Needed, 10,000 a year: a swivelling guide behind the upper calf for the strap of a powered knee support. From the swivel axis at the face of the arm's tip, a 7 mm post runs 7 mm to its flange. Under the flange lie this piece, a strap 25 mm wide and 1 mm thick, and a metal plate 2 mm thick, 22 mm along the strap and 26 mm across it. The strap pulls away from the arm with up to 355 N, which plate and post carry. The plate swivels on the post with the strap, and must not turn against it. A 3 mm pin 9.5 mm from the axis, on the side away from the other leg, projects 3.5 mm and must limit the swing to ±12°. The strap runs flat for 14 mm each side, then bends round a 36 mm radius over a pad 52 mm high. In a squat the thigh's cuff passes near it, out in rain and mud.

The strap's pull goes through plate and post, so this shell only guides, swivels and spreads the pad's support. PA6 with a 1.8 mm wall is enough. It is moulded along the swivel's axis.

It follows the strap's bend, 66 mm across, and is 38 mm high. That is lower than the pad, to leave room for the thigh's cuff in a squat.

Two ribs, 18 mm long and 3 mm high, stand above and below the strap. They are 26.4 mm apart, so the 26 mm plate has 0.2 mm at each edge and turns only with the shell. Their height equals strap plus plate.

The boss on the arm's side is 26 mm across and 2 mm thick. Boss, wall, strap and plate add up to 6.8 mm under a flange at 7, which leaves 0.2 mm for free swivelling. A curved slot on the pin gives the ±12°.

CAD program (FreeCAD, mm):

```python
"""Calf cuff. Two ribs guide the strap, and keep its plate from turning against it.
The origin lies on the swivel's axis, on the face that the strap lies on: 3.8 mm from the face of the arm's tip when the boss rests there. X points toward the limb, Y toward the other leg, Z along the limb."""

import math
import FreeCAD as App
import Part
from FreeCAD import Vector

CUFF_SWING = 12
DOWEL_D = 3
CUFF_FLAT = 14
CUFF_WALL = 1.8
CUFF_BOSS = 2
CUFF_BOSS_D = 26
CALF_OVAL = (36, 122)
CALF_CUFF = (34, 38, 52)
WEBBING = 1
POST_D = 7
STOP_PIN_R = 9.5
STRAP_PLATE = (22, 26)
STRAP_PLATE_T = 2


def polar(radius, angle):
    return radius * math.cos(math.radians(angle)), radius * math.sin(math.radians(angle))


def arc(*points):
    return Part.Arc(*points).toShape()


def line(start, end):
    return Part.LineSegment(start, end).toShape()


def rounded_box(width, depth, corner, levels, at=0):
    """A drafted box through levels (x, how far its sides stand in), with its width along Z and its middle at that height."""
    sections = []
    for x, inset in levels:
        radius = max(corner - inset, 0.3)
        y, z = depth / 2 - inset - radius, width / 2 - inset - radius
        corners = []
        for k, (side, end) in enumerate(((1, 1), (-1, 1), (-1, -1), (1, -1))):
            middle = Vector(x, side * y, at + end * z)
            corners.append([middle + Vector(0, *polar(radius, 90 * k + a)) for a in (0, 45, 90)])
        edges = []
        for k, points in enumerate(corners):
            edges += [arc(*points), line(points[2], corners[(k + 1) % 4][0])]
        sections.append(Part.Wire(edges))
    return Part.makeLoft(sections, True, True)


def station(rear, run, out=0.0):
    """The point at that run along the course round a limb, from the middle of its cuff, so far outside it."""
    turn = max(abs(run) - CUFF_FLAT, 0) / rear
    y = min(abs(run), CUFF_FLAT) + (rear + out) * math.sin(turn)
    return Vector(rear - (rear + out) * math.cos(turn), -math.copysign(y, run), 0)


def band(rear, reach, thickness, width):
    """A band that reaches equally far to both sides of the course's start."""
    middle = (CUFF_FLAT + reach) / 2
    sides = []
    for out in (thickness, 0):
        p = [station(rear, run, out) for run in (-reach, -middle, -CUFF_FLAT, CUFF_FLAT, middle, reach)]
        sides.append([arc(*p[:3]), line(p[2], p[3]), arc(*p[3:])])
    start, end = [line(station(rear, run, thickness), station(rear, run)) for run in (-reach, reach)]
    face = Part.Face(Part.Wire(sides[0] + [end] + sides[1][::-1] + [start]))
    face.translate(Vector(0, 0, -width / 2))
    return face.extrude(Vector(0, 0, width))


def stop_slot(swing, pin):
    """The arc in which a stop pin runs between two angles about a swivel."""
    first, last = swing[0] + 1, swing[1] - 1
    middle = (first + last) / 2
    radius = (pin + 0.33) / 2

    def spot(r, angle):
        return Vector(-20, *polar(r, angle))

    inner, outer = STOP_PIN_R - radius, STOP_PIN_R + radius
    first_tip = spot(STOP_PIN_R, first) + Vector(0, *polar(radius, first - 90))
    last_tip = spot(STOP_PIN_R, last) + Vector(0, *polar(radius, last + 90))
    slot = Part.Wire([
        arc(spot(outer, first), spot(outer, middle), spot(outer, last)),
        arc(spot(outer, last), last_tip, spot(inner, last)),
        arc(spot(inner, last), spot(inner, middle), spot(inner, first)),
        arc(spot(inner, first), first_tip, spot(outer, first)),
    ])
    return Part.Face(slot).extrude(Vector(40, 0, 0))


def cuff(rear, size):
    """A shell that swivels on an arm's tip. It is lower than its pad, so that the shells pass each other in a squat."""
    half, height, _ = size
    wide = 2 * abs(station(rear, half).y)
    shell = band(rear, half + 8, CUFF_WALL, height + 10)
    shell = shell.common(rounded_box(height, wide, 8, [(-4, 0.5), (20, -0.3)]))
    tip = CUFF_BOSS_D / 2 - CUFF_BOSS * math.tan(math.radians(5))
    boss = Part.makeCone(CUFF_BOSS_D / 2, tip, CUFF_BOSS, Vector(-CUFF_WALL, 0, 0), Vector(-1, 0, 0))
    shell = shell.fuse(boss).removeSplitter()
    post = Part.makeCylinder((POST_D + 0.25) / 2, 40, Vector(-20, 0, 0), Vector(1, 0, 0))
    return shell.cut(post).cut(stop_slot((180 - CUFF_SWING, 180 + CUFF_SWING), DOWEL_D))


shell = cuff(CALF_OVAL[0], CALF_CUFF)
for hand in (-1, 1):
    rib = rounded_box(1.1, STRAP_PLATE[0] - 4, 0.5, [(-0.5, 0), (WEBBING + STRAP_PLATE_T, 0.05)], at=hand * (STRAP_PLATE[1] / 2 + 0.75))
    shell = shell.fuse(rib)

result = shell.removeSplitter()
Part.show(result)
```
